This is the upper rear cover of a drone's fuselage, from behind the wing's leading edge to the propeller. Stations are from the nose. It butts against the next cover at 1,946 mm and ends at 3,470, 4 mm ahead of a spinner of 129 mm radius. Its outside is half an ellipse over the fuselage's widest line, which climbs aft at 6.9°. Half width and height are 325 and 351 mm at 2,000, 298 and 217 at 2,800, and 134 and 134 at the end.

The rear half of a 12 mm frame at 1,940 backs its front edge, frames at 2,443 and 2,780 support it, and arches at 3,020 and 3,240 stiffen it. The arches are bonded to this cover alone, and the rear tips of the side panels and the rear end of the removable lower cowl are screwed to them. Behind the side panels, this cover meets the cowl at the widest line. It must leave room for the wing roots and for removable side panels. Expect 1.5 kPa of suction at 50 m/s, strong sun and a warm, shielded engine below. 24 a year.

Air loads it, both directly and through the side panels and the light cowl on its arches. Frames or arches hold its shape every 200 to 500 mm, so a formed plastic sheet is enough. ASA keeps its strength and colour in the sun. At 24 a year one forming tool pays, while an injection mould of this size would not.

The part reaches down no further than the widest line, where the half ellipse stands upright. Below that line the tool carries a skirt with 3° of draft, so the sheet releases, and the router trims the skirt away. The same trimming cuts the edges for the side panels and the notches for the wing roots.

The wall is 2 mm. The front edge and the edges along the widest line are each trimmed 0.075 mm short, half of a 0.15 mm seam. There are no screw holes: the deck is bonded to its frames and arches.

The part in FreeCAD (millimetres):

```python
"""Rear deck. x runs to the aircraft's left, y aft from the nose, z up from the ground, which is 738 under the nose tip."""

import math
import FreeCAD as App
import Part
from FreeCAD import Vector

SEAM = 0.075
NOSE_Z, POD_RISE = 738, 6.9  # the widest line climbs aft from the nose tip
POD = ((0, 38, 24, 24), (60, 85, 63, 55), (160, 142, 118, 91), (320, 194, 178, 135), (550, 239, 242, 172), (850, 281, 308, 208),
       (1200, 307, 358, 250), (1600, 320, 376, 299), (2000, 325, 351, 350), (2400, 321, 290, 396), (2800, 298, 217, 414),
       (3100, 257, 168, 372), (3300, 208, 145, 284), (3470, 134, 134, 134))  # station, half width, height over and under the widest line
POD_END = 3470
POD_WALL = 2
DECK_JOINT = 1946
FLAT_X = 298
FLAT_Z = 840
FLAT_LEAN = 9
PANEL_RIM = ((712, 978), (1400, 1174), (1850, 1245), (2450, 1254), (3040, 1181), (3145, 1143), (3215, 1080), (2850, 920), (2400, 846),
             (1700, 812), (1000, 822), (820, 862))  # arcs, by their ends and middles
WING_GAP = 2
THICK = 0.15
CAMBER = 0.107
SPAR_Y = 2051
SPAR_Z = 1232
SPAR_RISE = 14
INCIDENCE = 8.5
DIHEDRAL = 5.2
KNEE = 1217
CENTRE_PANEL = ((0, -180, 766), (KNEE, -280, 766))  # rows: station along the span, leading edge, chord
SIDE = 400  # half the width of the side view's cutters


def tan(angle):
    return math.tan(math.radians(angle))


def solve(miss, low, high):
    """The value between low and high at which miss changes its sign."""
    first = miss(low) > 0
    while abs(high - low) > 0.001:
        middle = (low + high) / 2
        low, high = (middle, high) if (miss(middle) > 0) == first else (low, middle)
    return low


def steps(first, last, count):
    return [first + (last - first) * k / count for k in range(count + 1)]


def curve(points, parameters):
    spline = Part.BSplineCurve()
    spline.interpolate(Points=points, Parameters=[float(p) for p in parameters])
    return spline


FAIR_CURVE = curve([Vector(*row[1:]) for row in POD], [row[0] for row in POD])


def faired(station):
    """The sizes of the pod at any station, and how fast they grow there."""
    before, after = (FAIR_CURVE.value(station + step) for step in (-0.5, 0.5))
    return (before + after) * 0.5, after - before


def lines(*points):
    return [Part.LineSegment(a, b).toShape() for a, b in zip(points, points[1:])]


CENTRE = (App.Placement(Vector(0, SPAR_Y, SPAR_Z), App.Rotation(Vector(0, 1, 0), -DIHEDRAL))
          * App.Placement(Vector(0, 0, 0), App.Rotation(Vector(1, 0, 0), -INCIDENCE))
          * App.Placement(Vector(0, 0, -SPAR_RISE), App.Rotation()))


def planform(x):
    """Leading edge and chord at a station."""
    (x0, lead0, chord0), (x1, lead1, chord1) = CENTRE_PANEL
    share = (x - x0) / (x1 - x0)
    return lead0 + share * (lead1 - lead0), chord0 + share * (chord1 - chord0)


def skin_point(x, run, side, depth=0):
    """A point depth under the upper (1) or lower (-1) face; run goes from 0 at the nose to 1 at the tail."""
    def surface(x, run):
        (lead, chord), s = planform(x), run * run
        half = 5 * THICK * (0.2969 * run - 0.126 * s - 0.3516 * s ** 2 + 0.2843 * s ** 3 - 0.1036 * s ** 4)
        return Vector(x, lead + s * chord, (CAMBER * s * (1 - s) * (1 - 0.55 * s) + side * half) * chord)

    here = surface(x, run)
    normal = (surface(x + 0.1, run) - here).cross(surface(x, run + 0.00001) - here).normalize() * side
    flat = Vector(0, normal.y, normal.z)
    return here - flat * (depth / flat.dot(flat))


def widest_z(y):
    return NOSE_Z + y * tan(POD_RISE)


def pod_size(y, depth=0):
    """Half width, and height over and under the widest line, depth inside the skin."""
    size, growth = faired(y)
    return [s - depth * math.hypot(1, g + climb) for s, g, climb in zip(size, growth, (0, tan(POD_RISE), -tan(POD_RISE)))]


def half_ellipse(y, depth):
    wide, over, _ = pod_size(y, depth)
    z, crown = widest_z(y), widest_z(y) + over
    edges = []
    for corners in (((wide, y, z), (wide, y, crown), (0, y, crown)), ((0, y, crown), (-wide, y, crown), (-wide, y, z))):
        quarter = Part.BezierCurve()
        quarter.setPoles([Vector(*corner) for corner in corners])
        quarter.setWeight(2, math.sqrt(0.5))
        edges.append(quarter.toShape())
    return edges


def pod_half(first, last, depth=0):
    """The pod over its widest line, on a skirt with draft."""
    sections = []
    hem = widest_z(first) - 40
    for y in steps(first - 12, last + 12, round((last - first + 24) / 130)):
        wide = pod_size(y, depth)[0]
        foot = wide + abs(widest_z(y) - hem) * tan(3)
        skirt = lines(Vector(-wide, y, widest_z(y)), Vector(-foot, y, hem), Vector(foot, y, hem), Vector(wide, y, widest_z(y)))
        sections.append(Part.Wire(half_ellipse(y, depth) + skirt))
    return Part.makeLoft(sections, True, False, False, 8)


def flat_x(z):
    return FLAT_X - (z - FLAT_Z) * tan(FLAT_LEAN)


def side_points(points):
    return [Vector(-SIDE, y, z) for y, z in points]


def across(edges):
    """A side view's outline, extruded across the pod."""
    return Part.Face(Part.Wire(edges)).extrude(Vector(2 * SIDE, 0, 0))


def panel_rim():
    """The opening for the side panels."""
    rim = side_points(PANEL_RIM + PANEL_RIM[:1])
    return across([Part.Arc(*rim[k:k + 3]).toShape() for k in range(0, len(PANEL_RIM), 2)])


def wing_root():
    """Where the wing passes through the pod's skin, with a gap all round: upper and lower edge in y and z."""
    def outside(x, run, side):
        p = CENTRE.multVec(skin_point(x, run, side, -WING_GAP))
        wide, over, _ = pod_size(p.y)
        return max(math.hypot(p.x / wide, (p.z - widest_z(p.y)) / over) - 1, (p.x - flat_x(p.z)) / wide)

    def point(run, side):
        p = CENTRE.multVec(skin_point(solve(lambda x: outside(x, run, side), 60, 300), run, side, -WING_GAP))
        return p.y, p.z

    upper, lower = ([point(run, side) for run in steps(0, 1, 14)] for side in (1, -1))
    return upper, [upper[0], *lower[1:]]


def wing_notch():
    upper, lower = wing_root()
    points = side_points(upper[::-1] + lower[1:])
    return across([curve(points, range(len(points))).toShape(), *lines(points[-1], points[0])])


def beside_widest(first, last):
    corners = side_points([(first, widest_z(first) + SEAM), (last, widest_z(last) + SEAM), (last, NOSE_Z + 800), (first, NOSE_Z + 800)])
    return across(lines(*corners, corners[0]))


ends = DECK_JOINT + SEAM, POD_END

part = pod_half(*ends).common(beside_widest(*ends))
part = part.cut(pod_half(*ends, POD_WALL))
part = part.cut(panel_rim())
part = part.cut(wing_notch())

result = part
Part.show(result)
```
